- Guides one of the two vertical columns that keep a gantry's lifting head in line.
- Datum: the underside of the bridge's deck. The deck is 20 thick, and a 15 mm rib lies from 165 to 180 above the datum. Both are cut to suit the sleeve and welded to it.
- Column: 80 in diameter, sliding 850 in two bronze bushes, each 95 outside and 70 long. Both need grease.
- A 15 mm wiper holder is screwed to each end.
- Room: the column's collar comes down to 295 above the datum; the head rises to 345 below it.
- Load: 1 kN sideways on the column, 1,350 below the datum.
- Oily dust. Eight a year.

The further apart the bushes, the smaller their load. I use most of the height there is: 540 mm, from 260 below the datum to 280 above it, where the upper wiper holder just meets the collar. The bushes' middles are then 470 apart. The lower one takes 1 kN x (1,125 + 470) / 470 = 3.4 kN, or 0.6 MPa on 80 x 70.

The sleeve is thick S355 hollow bar, 150 outside, since it is welded to deck and rib. The wall leaves room for four M6 threads in each end, outside the 95 mm bush seats. Between the seats an 88 mm bore clears the column by 4 mm.

Welding pulls the sleeve out of line. So the seats are rough-bored on the lathe and finished after welding, both sleeves in one set-up. Each seat has a drilling at mid-height for a grease nipple. There is also a 5 mm hole 200 from the lower end.

CAD program (FreeCAD, mm):

```python
"""Guide sleeve. Its lower end stands on z = 0, which is 260 below the deck's underside."""

import FreeCAD as App
import Part
from FreeCAD import Vector

Y = Vector(0, 1, 0)
Z = Vector(0, 0, 1)
SIDES = (-1, 1)


def corners(x, *ys):
    """Points mirrored about both axes."""
    return sorted({(i * x, j * y) for i in SIDES for j in SIDES for y in ys})


LEAD = 1  # lead-in chamfer
SLEEVE_D = 150
SLEEVE_BORE = 88
SLEEVE_LENGTH = 540
SLEEVE_VENT_RISE = 200
BUSH_D = 95
BUSH_LENGTH = 70
GREASE_HOLE = 5
NIPPLE_RISES = (BUSH_LENGTH / 2, SLEEVE_LENGTH - BUSH_LENGTH / 2)
GLAND_SCREWS = corners(46, 46)
GLAND_TAP = 14


def boss(d, length, start=(0, 0, 0), way=Z):
    return Part.makeCylinder(d / 2, length, Vector(*start), way)


piece = boss(SLEEVE_D, SLEEVE_LENGTH)
piece = piece.cut(boss(SLEEVE_BORE, SLEEVE_LENGTH))
for end, inward in ((0, Z), (SLEEVE_LENGTH, -Z)):
    piece = piece.cut(boss(BUSH_D, BUSH_LENGTH, (0, 0, end), inward))
    piece = piece.cut(Part.makeCone(BUSH_D / 2 + LEAD, BUSH_D / 2, LEAD, Vector(0, 0, end), inward))
for z in (0, SLEEVE_LENGTH - GLAND_TAP):
    for x, y in GLAND_SCREWS:
        piece = piece.cut(boss(6, GLAND_TAP, (x, y, z)))

# The cross holes run out past the sleeve's outside
piece = piece.cut(boss(GREASE_HOLE, SLEEVE_D, (0, 0, SLEEVE_VENT_RISE), -Y))
for z in NIPPLE_RISES:
    piece = piece.cut(boss(7, SLEEVE_D, (0, 0, z), Y))
    piece = piece.cut(boss(8, SLEEVE_D, (0, SLEEVE_D / 2 - 10, z), Y))  # M8 x 1 for a nipple to DIN 71412

result = piece.removeSplitter()
Part.show(result)
```
